This is the fixed half of a lockable lamp hinge; each lamp has two, so 20,000 a year. Measure from the pivot axis and the plane where the halves meet. An M10x1 tube end, 10.5 mm long, enters radially, with its shoulder 33 mm from the axis and its centre line 2.5 mm in front of the plane. The moving half has a 10.5 mm bore, 7 to 9.3 mm behind the plane, and bears on a 31 x 25 x 1 mm friction ring centred on the plane. Its stop lug, 2.6 mm wide on a 10.2 mm radius, reaches 3 mm past the plane; its end centres sweep from 180 to 316 degrees from the tube, anticlockwise seen from behind. Behind it, a pressure cap starts 10.3 mm from the plane and must slide but not turn. An M5 screw on the axis clamps everything with 840 N, drawn up by a wing key on a 15 x 1 mm washer at the front. Under the washer, an 8 mm hexagon drag nut, 2.5 mm thick, must not turn; it stands 0.5 mm off its seat while the key is tight, and keeps 410 N on the joint when the key is eased. A 5.4 x 3.4 mm cord passes inside. The stop sees up to 8 N m.

One piece has to guide, key, stop and house a cord, which suits a zinc die casting, brass plated. It is a cup 33 mm across with a single neck, drilled and tapped for the tube.

From the cup's floor rises a spigot, 10 mm at its tip and drafted by 1 degree, on which the moving half turns. Two flats, 8 mm apart near the tip, key the pressure cap while letting it slide. The screw's hole is cored at 5.2 mm and drilled to 5.5. At the front, a hexagonal pocket of 8.3 mm across flats holds the nut.

The lug runs in a 3.3 mm groove with 1.4 mm walls. The groove is narrower than the cord is thick, so the cord cannot get into the stop. The cord enters through the neck under a roof that keeps it off the friction ring, then turns round a 1.8 mm radius bead. A small cross hole in the neck takes a set screw to lock the tube.

The part in CadQuery (millimetres):

```python
"""Swivel body. z is the pivot axis and points to the back, the halves meet at z = 0, and the neck lies along x."""

import math

import cadquery as cq

THREAD = 10
PITCH = 1
ENGAGE = 10.5  # depth of a tube or stud in each neck
DRUM_R, DRUM_W, NECK_L, NECK_END = 16.5, 10, 33, 8.5  # two cups, with a hairline seam so that they can turn
NECK_Z = 2.5  # each neck stands so far toward its own cup, whose wall closes all round the wireway
FLOOR_Z, WALL_R, RIM_Z, DRAFT = 7, 12, 0.15, 1
PLAY, CLEAR = 0.5, 0.8  # in the fits of the castings; and between faces that the clamp must not close
RING_D = 31
RING_T = 1
FACING_SUNK = 0.7
DRUM = [(0, 0), (DRUM_R, 0), (DRUM_R, NECK_Z), (DRUM_R - 0.2, DRUM_W, 1.5), (0, DRUM_W)]
FACE_Z = 13.5
FACE = [(0, DRUM_W), (13, DRUM_W), (12.9, 12.5, 1.8), (8, 12.5, 0.3), (7.9, FACE_Z, 0.4), (0, FACE_Z)]  # steps on the body's front
ROOM = [(0, FLOOR_Z), (WALL_R - 0.2, FLOOR_Z, 0.5), (WALL_R, RING_T / 2, 0.5), ((RING_D + PLAY) / 2, RING_T / 2),
        ((RING_D + PLAY) / 2, RIM_Z), (DRUM_R + PLAY, RIM_Z), (DRUM_R + PLAY + 0.25, -DRUM_W), (0, -DRUM_W)]
NECK = [(0, 14), (7, 14), (7, 25, 5), (10.5, 28.5, 1), (10.5, 31, 1), (NECK_END, 31.8, 0.5), (NECK_END, NECK_L), (0, NECK_L)]
WAY_D, WAY_END, ROOF_Z = 8.9, 9, 1.6  # cored wireway, 8 x 4.9 under a roof that keeps the cord off ring and other cup
BEAD_R, BEAD_X, BEAD_Y = 1.8, 11.3, 5.6  # the cord turns out of the wireway round this bead
TAP_DEPTH, DRILL_DEPTH = ENGAGE + 1.5 * PITCH, ENGAGE + 3 * PITCH
SET_X = 29.5
SET_D = 3
SPIGOT_D = 10
SPIGOT_FLATS = 8
GROOVE_R, GROOVE_W, GROOVE_WALL, GROOVE_ENDS = 10.2, 3.3, 1.4, (182, 314)
SCREW_HOLE = 5.5  # the pivot screw slides in the spigot
POCKET_AF, POCKET_H = 8.3, 3.7  # for the drag nut, under the key's washer
LID_Z = DRUM_W - FACING_SUNK + RING_T
LID_T = 3
SPIGOT_Z = LID_Z + LID_T - PLAY  # its tip


def outline(corners):
    """The face inside the corners."""
    points = [c[:2] for c in corners]
    sketch = cq.Sketch().polygon(points + points[:1])
    for x, y, radius in (c for c in corners if len(c) > 2):
        sketch = sketch.vertices(cq.selectors.NearestToPointSelector((x, y, 0))).fillet(radius).reset()
    return sketch


def turned(corners):
    return cq.Workplane("XZ").placeSketch(outline(corners)).revolve(360, (0, 0, 0), (0, 1, 0))


def flipped(corners):
    return [(c[0], -c[1], *c[2:]) for c in corners]


def along_neck(part, x):
    """Turn a part from the z axis to the neck's axis."""
    return part.rotate((0, 0, 0), (0, 1, 0), 90).translate((x, 0, -NECK_Z))


def drafted_pin(radius, length, start, direction, draft):
    """A round pin that narrows away from its start."""
    end_radius = radius - length * math.tan(math.radians(draft))
    return cq.Solid.makeCone(radius, end_radius, length, cq.Vector(*start), cq.Vector(*direction))


def room():
    """The inside of a swivel cup, and the space in which the other cup turns."""
    bead = drafted_pin(BEAD_R, FLOOR_Z, (BEAD_X, BEAD_Y, -ROOF_Z), (0, 0, -1), -DRAFT)
    return turned(flipped(ROOM)).cut(cq.Workplane(obj=bead))


def wireway():
    """The cored bore of a neck; past the tube's thread it lies within its own cup."""
    start = NECK_L - DRILL_DEPTH
    bore = drafted_pin(WAY_D / 2, NECK_L - WAY_END, (NECK_L, 0, -NECK_Z), (-1, 0, 0), DRAFT)
    roof = (
        cq.Workplane("XZ", origin=(0, WAY_D, 0))
        .polyline([(0, DRUM_W), (start, DRUM_W), (start, 0.1 - ROOF_Z), (0, -ROOF_Z - 0.25)])
        .close()
        .extrude(2 * WAY_D)
    )
    return cq.Workplane(obj=bore).cut(roof)


def swivel_cup():
    """A cup below z = 0, whose neck reaches over the other cup."""
    return turned(flipped(DRUM)).union(along_neck(turned(NECK), 0)).cut(wireway()).cut(room())


def tapped(casting):
    r = (THREAD - PITCH) / 2
    hole = turned([(0, 0), (THREAD / 2, 0), (THREAD / 2, -TAP_DEPTH), (r, -TAP_DEPTH), (r, -DRILL_DEPTH), (0, -DRILL_DEPTH - 0.6 * r)])
    set_hole = cq.Workplane("XY", origin=(SET_X, 0, -NECK_Z)).circle(SET_D / 2).extrude(DRUM_R)
    return casting.cut(along_neck(hole, NECK_L)).cut(set_hole)


def arc_slot(start, end, width, z):
    """A round-ended slot along the stop's groove."""
    def at(radius, angle, along=0):
        a = math.radians(angle)
        return (radius * math.cos(a) - along * math.sin(a), radius * math.sin(a) + along * math.cos(a))

    r, middle = width / 2, (start + end) / 2
    inner, outer = GROOVE_R - r, GROOVE_R + r
    return (
        cq.Workplane("XY", origin=(0, 0, z))
        .moveTo(*at(inner, start))
        .threePointArc(at(inner, middle), at(inner, end))
        .threePointArc(at(GROOVE_R, end, r), at(outer, end))
        .threePointArc(at(outer, middle), at(outer, start))
        .threePointArc(at(GROOVE_R, start, -r), at(inner, start))
        .close()
        .val()
    )


def drafted_slot(width, draft):
    """The slot from the top of the groove's wall to the floor."""
    top = -RING_T / 2 - CLEAR
    floor_width = width - 2 * (FLOOR_Z + top) * math.tan(math.radians(draft))
    return cq.Solid.makeLoft(
        [arc_slot(*GROOVE_ENDS, width, top), arc_slot(*GROOVE_ENDS, floor_width, -FLOOR_Z)], True
    )


def nut_pocket():
    """The drag nut's pocket, cored from the body's front."""
    front_af = POCKET_AF + 2 * POCKET_H * math.tan(math.radians(DRAFT))
    over_corners = 1 / math.cos(math.radians(30))
    return (
        cq.Workplane("XY", origin=(0, 0, POCKET_H - FACE_Z))
        .polygon(6, POCKET_AF * over_corners)
        .workplane(offset=-POCKET_H)
        .polygon(6, front_af * over_corners)
        .loft(ruled=True)
    )


def body_casting():
    spigot = drafted_pin(SPIGOT_D / 2, SPIGOT_Z + FLOOR_Z, (0, 0, SPIGOT_Z), (0, 0, -1), -DRAFT)
    flats = (  # flats that key the cap
        cq.Workplane("XY", origin=(0, 0, LID_Z - CLEAR))
        .rarray(SPIGOT_FLATS + 2, 1, 2, 1)
        .box(2, SPIGOT_D, DRUM_W, centered=(True, True, False))
    )
    return (
        swivel_cup()
        .union(turned(flipped(FACE)))
        .union(cq.Workplane(obj=spigot))
        .cut(flats)
        # the stop's groove and its wall
        .union(cq.Workplane(obj=drafted_slot(GROOVE_W + 2 * GROOVE_WALL, -DRAFT)))
        .cut(cq.Workplane(obj=drafted_slot(GROOVE_W, DRAFT)))
        .cut(nut_pocket())
    )


screw_hole = cq.Workplane("XY", origin=(0, 0, -FACE_Z)).circle(SCREW_HOLE / 2).extrude(2 * FACE_Z)

result = tapped(body_casting()).cut(screw_hole)
```
